- Packs up the T-shaped latch of a robot's nose hatch, so that it rises with the hatch, which stands 1 mm off the deck on washers.
- Datum: the line of the latch's two screws, which are 15 mm either side of the middle.
- Screws: M3 x 8, from below, through a 4 mm steel deck and this part into the 3 mm latch. They must not stand out on top.
- Ahead: the flat of the deck ends at a bend, 25 mm from the datum. The hatch beyond is 94 mm wide.
- Behind: a camera post turns about a point 33 mm away and sweeps a radius of 22 mm, half a millimetre above the deck.
- Load: the screws' clamping only; the latch does not move.
- Rain and mud. 40 a year.

The screw is 8 mm long, the deck 4 and the latch 3, so 1 mm of packing brings the screw's tip level with the latch's top. That is also the height by which the hatch is raised.

A flat piece of 1 mm S235 does this. It is laser-cut with both holes and powder coated, and it needs no bend.

It is 34 mm long. The front edge lies 25 mm ahead of the screws, where the deck begins to curve, so the plate stays flat on its seat. The rear edge lies 9 mm behind them and leaves about 2 mm to the turning camera post, which would otherwise strike a plate of this height.

I make it 94 mm wide, to line up with the hatch. The screw holes are 3.4 mm, and the corners are rounded 1.5 mm.

The part in CadQuery (millimetres):

```python
"""Latch plate."""

import cadquery as cq

CLEARANCE = {2: 2.4, 2.5: 2.7, 3: 3.4, 4: 4.5, 5: 5.5, 6: 6.6, 8: 9, 10: 11, 12: 13}
HATCH_Y = 47

plate = (
    cq.Workplane("XY")
    .center(-8, 0)
    .rect(34, 2 * HATCH_Y)
    .extrude(1)
    .edges("|Z")
    .fillet(1.5)
)

holes = (
    cq.Workplane("XY")
    .pushPoints([(0, -15), (0, 15)])
    .circle(CLEARANCE[3] / 2)
    .extrude(1)
)

result = plate.cut(holes)
```
